Two electrical leads run past moving steering linkages in a vehicle's tail and must be kept out of their way. Coordinates are in mm from the hull axis, x to starboard and y up.

- Support: one stand-off with an M3 thread at (39, 20), its end face square to the axis.
- Leads: 7 and 2 diameter, passing near (23, 25) parallel to the axis.
- Beside the guide, the linkages sweep up to 12.5 either side of both centre planes; a little fore and aft of it, up to 15.
- The surrounding bore has a radius of 50.
- When the tail is opened, the 7 lead slides 150 lengthwise through the guide.
- Both leads must go in sideways, since their plugs are already fitted.
- Dry, -2 to 40 °C. One per vehicle, 12 a year.

One lead has to slide through and neither may wander, so an open eye for each suits better than a clamp. The larger eye's 13 mm bore is centred at (23, 25) and holds the 7 mm lead loosely. The 3 mm rim comes no nearer than 13.5 mm to a centre plane, 1 mm outside the linkages' sweep beside it. The lead in the bore stays at least 16.5 mm away, outside the 15 mm too.

A 6 mm gap at the top lets the 7 mm lead in from the side. It is squeezed by 1 mm as it enters and then cannot fall out by itself. The 2 mm lead could slip out through so wide a gap and reach the linkages, so the arm has a second eye for it: a 2.5 mm hole at (35, 23.6), with a 1.5 mm gap up through the arm's top edge. There the lead is squeezed by 0.5 mm as it snaps in. It is led 12 mm to starboard to reach this eye, and stays at least 22 mm from both centre planes in it.

A 9 mm wide arm joins the eye to the M3 hole. Its rounded end reaches radius 48.3 mm and clears the bore by 1.7 mm.

Acetal is slippery and gives a little at the wider gap. The guide is cut by laser from 3 mm sheet, then tumbled so that its edges do not scrape the leads.

The part in FreeCAD (millimetres):

```python
"""Lead guide. Holds a 7 mm and a 2 mm lead clear of the steering linkages; each goes in sideways through the gap of its own eye."""

import FreeCAD as App
import Part
from FreeCAD import Vector

LEAD_POST_AT, LEAD_GUIDE_AT, LEAD_GUIDE_BORE, LEAD_GUIDE_RIM, LEAD_GUIDE_GAP, LEAD_GUIDE_T = (39, 20), (23, 25), 13, 3, 6, 3
SMALL_EYE_AT, SMALL_EYE_BORE, SMALL_EYE_GAP = (35, 23.6), 2.5, 1.5  # for the 2 mm lead, which would slip out of the larger eye
CLEARANCE = {2.5: 2.9, 3: 3.4, 4: 4.5, 5: 5.5, 6: 6.6, 8: 9}

eye, foot = Vector(*LEAD_GUIDE_AT, 0), Vector(*LEAD_POST_AT, 0)
small_eye = Vector(*SMALL_EYE_AT, 0)

# Arm from the eye to the rounded foot
along = (foot - eye).normalize() * (9 / 2)
side = Vector(-along.y, along.x, 0)
arm = Part.Face(Part.Wire([
    Part.LineSegment(eye - side, foot - side).toShape(),
    Part.Arc(foot - side, foot + along, foot + side).toShape(),
    Part.LineSegment(foot + side, eye + side).toShape(),
    Part.LineSegment(eye + side, eye - side).toShape(),
])).extrude(Vector(0, 0, LEAD_GUIDE_T))

part = arm.fuse(Part.makeCylinder(LEAD_GUIDE_BORE / 2 + LEAD_GUIDE_RIM, LEAD_GUIDE_T, eye)).removeSplitter()

# Eyes, each with its gap towards +y
for at, bore, gap, length in [
    (eye, LEAD_GUIDE_BORE, LEAD_GUIDE_GAP, LEAD_GUIDE_BORE),
    (small_eye, SMALL_EYE_BORE, SMALL_EYE_GAP, 2 * SMALL_EYE_BORE),
]:
    part = part.cut(Part.makeCylinder(bore / 2, LEAD_GUIDE_T + 2, at - Vector(0, 0, 1)))
    part = part.cut(Part.makeBox(gap, length, LEAD_GUIDE_T + 2, at - Vector(gap / 2, 0, 1)))

# Screw hole in the foot
part = part.cut(Part.makeCylinder(CLEARANCE[3] / 2, LEAD_GUIDE_T + 2, foot - Vector(0, 0, 1)))

result = part.removeSplitter()
Part.show(result)
```
